- Turns the line of a robot arm through 90°, from the elbow joint's output into the forearm tube.
- Datum: the joint's seam face, z = 0, with its axis as z. The part lies on the minus side and the forearm runs along +x.
- The joint's flange brings a 109.94 mm spigot, 5 mm long, and ten M4 screws on a 99 mm circle at 30, 60, 90, 120 and 150° and opposite. They reach 8 mm past the spigot. A radial M2.5 lock screw sits at +x, z = -2.5.
- Forearm tube: axis at z = -56, end face at x = 66, 75 mm outside, seat 69.5 mm bore and 26 mm deep. A 4 x 6 mm spring pin enters on the +y side, 11 mm from its end.
- Two wire pairs pass through.
- Torque about z: 150 N m at peak, 282 N m in an emergency stop.
- 3,000 a year, IP54.

This is a hollow, curved piece with a wide ring at one end and a narrower spigot at the other. I cast it in A356 in a gravity die. The room inside is wider than both mouths, so no steel core could be drawn out, and a sand core forms it.

Walls are 4.5 to 5.5 mm along the bend and grow to 10 mm at the root of the spigot. Between the recess and a depth of 19 mm the inside narrows to 86 mm, which leaves metal for M4 threads 10 mm deep. The screws grip about 8 mm of them, two diameters, which is enough in a casting that is not heat treated.

The spigot is 69.4 mm outside and 58 mm inside, 25 mm long, with 0.05 mm all round for adhesive. At 282 N m its bending stress is 282,000 / 16,800 = 17 MPa, so even a threefold rise at the pin hole is bearable. The pin hole is blind. Recess, threads and spigot are machined after casting.

CAD program (CadQuery, mm):

```python
"""Elbow bend."""

from math import cos, pi, radians, sin
import cadquery as cq

WRIST_OFFSET = 109.15
BOND = 0.025
LEAD_IN = 0.5
TAP_RUN_OUT = 1.6  # pitches of drilled hole under a thread
SPIGOT, LIP = 5, 3
LOCK_HOLE = 2.6
LOCK_SEAT = 6
LOCK_SINK = 0.8

LARGE_R, LARGE_PORT, LARGE_PORT_BORE = 58, 70.5, 43
SEAM_R, SEAM_SPREAD, SEAM_THREAD = 49.5, (-60, -30, 0, 30, 60), 10
SEAM_M, SEAM_PITCH = 4, 0.7
SMALL_R, SMALL_AXIS, SMALL_PORT = 37.5, 53, 41.65

BEND_DEPTH = LARGE_PORT + SMALL_AXIS + SMALL_PORT - WRIST_OFFSET
BEND_REACH, BEND_SPIGOT, BEND_RING = 66, 25, 19
BEND_ROWS = [  # a round section each: its inner and outer point (along the forearm, depth), and the wall
    ((58, 6), (-58, 6), 5), ((58, 9), (-57, 26), 5), ((58.5, 12.5), (-47, 52), 4.5), ((60, 15), (-24, 73), 4.5),
    ((62, 16.3), (6, 87.5), 4.5), ((64, 16.8), (38, 94.3), 5.5), ((BEND_REACH, 17), (BEND_REACH, 95), 10)]
BEND_BORE = 58
FOREARM_SEAT = 69.5
FOREARM_SPIGOT_R = FOREARM_SEAT / 2 - 2 * BOND
CROSS_PIN, CROSS_PIN_Z = (4, 6), 11  # on the forearm's +y side, from each end of its tube
CROSS_PIN_DEPTH = CROSS_PIN[1] + 0.2
BEND_NECK = (BEND_REACH, 0, -BEND_DEPTH)


def seam_recess(body):
    """The female half of a seam: recess, ring of threads and the lock screw's seat."""
    spigot_r = LARGE_R - LIP
    mouth = (
        cq.Workplane("XZ")
        .polyline([(0, -SPIGOT), (spigot_r, -SPIGOT), (spigot_r, -0.3), (spigot_r + 0.3, 0), (0, 0)])
        .close()
        .revolve(360, (0, 0, 0), (0, 1, 0))
    )
    seam_angles = [radians(side + a) for side in (90, 270) for a in SEAM_SPREAD]
    screws = cq.Workplane("XY", origin=(0, 0, -SPIGOT)).pushPoints(
        [(SEAM_R * cos(a), SEAM_R * sin(a)) for a in seam_angles]
    )
    threads = screws.circle(SEAM_M / 2).extrude(-SEAM_THREAD, combine=False)
    drilled = screws.circle((SEAM_M - SEAM_PITCH) / 2).extrude(
        -(SEAM_THREAD + TAP_RUN_OUT * SEAM_PITCH), combine=False
    )
    lock_place = (LARGE_R - LOCK_SINK, 0, -SPIGOT / 2)
    lock_seat = cq.Workplane("YZ", origin=lock_place).circle(LOCK_SEAT / 2).extrude(6)
    lock_hole = cq.Workplane("YZ", origin=lock_place).circle(LOCK_HOLE / 2).extrude(-LIP)
    return body.cut(mouth).cut(threads).cut(drilled).cut(lock_seat).cut(lock_hole)


def bend_loft(hollow):
    sections = []
    for inner, outer, wall in BEND_ROWS:
        a, b = cq.Vector(inner[0], 0, -inner[1]), cq.Vector(outer[0], 0, -outer[1])
        plane = cq.Plane(origin=(a + b) * 0.5, xDir=a - b, normal=cq.Vector(0, 1, 0).cross(a - b))
        sections.append(cq.Workplane(plane).circle((a - b).Length / 2 - wall * hollow).val())
    return cq.Workplane(obj=cq.Solid.makeLoft(sections))


def bend_skin():
    mouth = BEND_ROWS[0][0][1]
    collar = cq.Workplane("XY").circle(LARGE_R).extrude(-mouth)
    spigot = (
        cq.Workplane("YZ", origin=BEND_NECK)
        .circle(FOREARM_SPIGOT_R)
        .extrude(BEND_SPIGOT)
        .faces(">X")
        .edges()
        .chamfer(LEAD_IN)
    )
    return bend_loft(False).union(collar).union(spigot)


def bend_core(prints=15):
    """The room inside the bend, narrowed to a ring for the seam's threads."""
    ring = cq.Workplane("XY", origin=(0, 0, -BEND_RING))
    above = ring.rect(4 * LARGE_R, 4 * LARGE_R).extrude(2 * BEND_RING, combine=False)
    port = ring.circle(LARGE_PORT_BORE).extrude(BEND_RING + prints, combine=False)
    bore = cq.Workplane("YZ", origin=BEND_NECK).circle(BEND_BORE / 2).extrude(BEND_SPIGOT + prints)
    return bend_loft(True).cut(above).faces(">Z").edges().fillet(3).union(port).union(bore)


# The spring pin clocks the axes at the tube's ends parallel and backs the two bonds.
cross_pin_hole = (
    cq.Workplane("XZ", origin=(BEND_REACH + CROSS_PIN_Z, SMALL_R, -BEND_DEPTH))
    .circle(CROSS_PIN[0] / 2)
    .extrude(CROSS_PIN_DEPTH)
)

bend = bend_skin().cut(bend_core())
bend = seam_recess(bend)
result = bend.cut(cross_pin_hole)
```
